A walking robot of 73 kg, load included, stands on this plate, one in each foot and 800 a year, with a bonded 10 mm rubber sole under it and a plastic shoe over it. From the ankle's centre line, two blocks stand on its top and have M5 threads 10 mm to each side, 24.5 mm ahead and 30 mm behind, the front block ending 30 mm ahead; the shoe is held from below by 2.9 mm tapping screws 28 mm to each side, 120 mm ahead, and 33 mm to each side, 58 mm behind, and leaves a rounded space 96 mm wide that reaches 162 mm ahead and 78 mm behind. The whole 716 N may rest on the front edge, on dry indoor floors, and no screw head may touch the sole.

Weight at the toe edge bends the plate like a short springboard clamped at the front block. A flat part suits the laser, so I cut its outline and window from 10 mm 6061-T6 sheet, drill and counterbore its eight holes from below, tumble it to break the edges and anodise it.

It reaches 158 mm ahead and 75 mm behind, and is about 91 mm wide. Ten millimetres of thickness also hides every screw head: the M5 heads are sunk 5.2 mm, the shoe's 6 mm, and the sole is bonded to a clear face.

A 52 × 55 mm window ahead of the block saves about 74 g at the end of the leg, where mass costs most. It also makes the weakest section, with 40 mm of width left near its rear end. There the stress is 716 × 99 / (40 × 10² / 6) = 106 MPa, less than half of yield. A landing at twice the weight right on the toe edge would use up most of that margin, so this must be tested.

The model, in FreeCAD:

```python
"""Foot plate. The origin is on the floor under the ankle's centre; y points to the back and z up."""

import math
import FreeCAD as App
import Part
from FreeCAD import Vector

CLEAR = {2: 2.4, 2.5: 2.9, 3: 3.4, 4: 4.5, 5: 5.5, 6: 6.6, 8: 9}
COUNTERBORE = {2: 4.4, 2.5: 5.5, 3: 6.5, 4: 8.5, 5: 10, 6: 11}
BLOCK_Y, BLOCK_T, SOLE_T, FOOT_T = 19, 11, 10, 10
FOOT_BOLTS = [(x, y) for x in (-10, 10) for y in (-BLOCK_Y - BLOCK_T / 2, BLOCK_Y + 11)]
SHOE_SCREWS = [(-28, -120), (28, -120), (-33, 58), (33, 58)]


def both_sides(half):
    """An outline from its right half, given from top to bottom."""
    return [*half, *((-p[0], *p[1:]) for p in half[::-1])]


def outline(points, z):
    """A face at height z through rounded corners (x, y, radius)."""
    ring = [Vector(x, y, z) for x, y, r in points]
    ends = []
    for k, at in enumerate(ring):
        a = (ring[k - 1] - at).normalize()
        b = (ring[(k + 1) % len(ring)] - at).normalize()
        half = a.getAngle(b) / 2
        inward = (a + b).normalize()
        r = points[k][2]
        ends.append((at + a * (r / math.tan(half)), at + inward * (r / math.sin(half) - r), at + b * (r / math.tan(half))))
    edges = []
    for this, following in zip(ends, ends[1:] + ends[:1]):
        edges.append(Part.Arc(*this).toShape())
        edges.append(Part.LineSegment(this[-1], following[0]).toShape())
    return Part.Face(Part.Wire(edges))


def oblong(x0, x1, y0, y1, r, z):
    return outline([(x0, y0, r), (x1, y0, r), (x1, y1, r), (x0, y1, r)], z)


def screw_holes(places, z, d, depth, sunk):
    """Clearance holes going up from height z, counterbored for the heads."""
    holes = []
    for x, y in places:
        holes.append(Part.makeCylinder(COUNTERBORE[d] / 2, sunk, Vector(x, y, z)))
        holes.append(Part.makeCylinder(CLEAR[d] / 2, depth, Vector(x, y, z)))
    return holes


FOOT_PLATE = ((42, 75, 22), (46.5, -60, 300), (35, -158, 34))

plate = outline(both_sides(FOOT_PLATE), SOLE_T).extrude(Vector(0, 0, FOOT_T))
plate = plate.cut(oblong(-26, 26, -105, -50, 12, SOLE_T).extrude(Vector(0, 0, FOOT_T)))
for hole in screw_holes(FOOT_BOLTS, SOLE_T, 5, FOOT_T, sunk=5.2):
    plate = plate.cut(hole)
for hole in screw_holes(SHOE_SCREWS, SOLE_T, 3, FOOT_T, sunk=6):
    plate = plate.cut(hole)

result = plate
Part.show(result)
```
